When a transformer is lifted on a two-leg sling, the legs pull its case sides toward each other with 780 N. Two equal struts between the lifting plates share that force. Take one strut's mid-length as origin, on the level of the plates' flange undersides, in mm.

- Flanges: flat underneath from x ±284 to ±320, then a bend.
- M10 carriage bolts, held in the flanges, point down at x ±303, y 0.
- Each end must adjust by at least 1 mm either way, so that the case sides can be set to the cover's width; then it must hold.
- The shackles' space begins 22 from the strut's centre line, on one side.
- A vent guard lies 136 below.
- Used indoors; left in place for the unit's life.
- 6,000 struts a year.

Each strut takes 780 / 2 = 390 N in compression, and buckling decides its shape. A flat strip of 40 × 2 mm over 606 mm between bolts would buckle at π² × 205,000 × 26.7 / 606² = 147 N. With its edges folded down to 24 mm, the second moment of area grows from 27 to about 9,600 mm⁴ and the limit to some 50 kN.

That makes 2 mm DC01 enough, laser-cut, folded and powder coated. The channel is 40 mm wide, so it stays 2 mm clear of the shackles' space.

At each end a slot of 15 × 11 mm lets the M10 bolt shift 2.5 mm either way. The joint then holds by friction. At a coefficient of 0.15 it needs 390 / 0.15 = 2.6 kN of clamping, a modest load for an M10 bolt.

The 638 mm length ends 1 mm before the lifting plates' bends, so the back still lies flat on the flanges when a side is set 1 mm inward.

The part in CadQuery (millimetres):

```python
"""Spreader. Holds the lifting plates apart against the inward pull of a two-leg sling; its back is z = 0"""

import cadquery as cq

SIDE_T = 2
CROSS_L = 638
SPREADER_W = 40
SPREADER_H = 24
SPREADER_BOLT_X = 303
SPREADER_SLOT = 15  # lets the sides be set to the width of the cover
CLEAR = {6: 6.6, 10: 11}

t = SIDE_T

inside = (
    cq.Workplane("XY", origin=(0, 0, -SPREADER_H))
    .box(CROSS_L, SPREADER_W - 2 * t, SPREADER_H - t, centered=(True, True, False))
    .edges("|X and >Z")
    .fillet(t)
)
slots = (
    cq.Workplane("XY")
    .rarray(2 * SPREADER_BOLT_X, 1, 2, 1)
    .slot2D(SPREADER_SLOT, CLEAR[10])
    .extrude(-t)
)
spreader = (
    cq.Workplane("XY", origin=(0, 0, -SPREADER_H))
    .box(CROSS_L, SPREADER_W, SPREADER_H, centered=(True, True, False))
    .edges("|X and >Z")
    .fillet(2 * t)
    .cut(inside)
    .cut(slots)
)

result = spreader
```
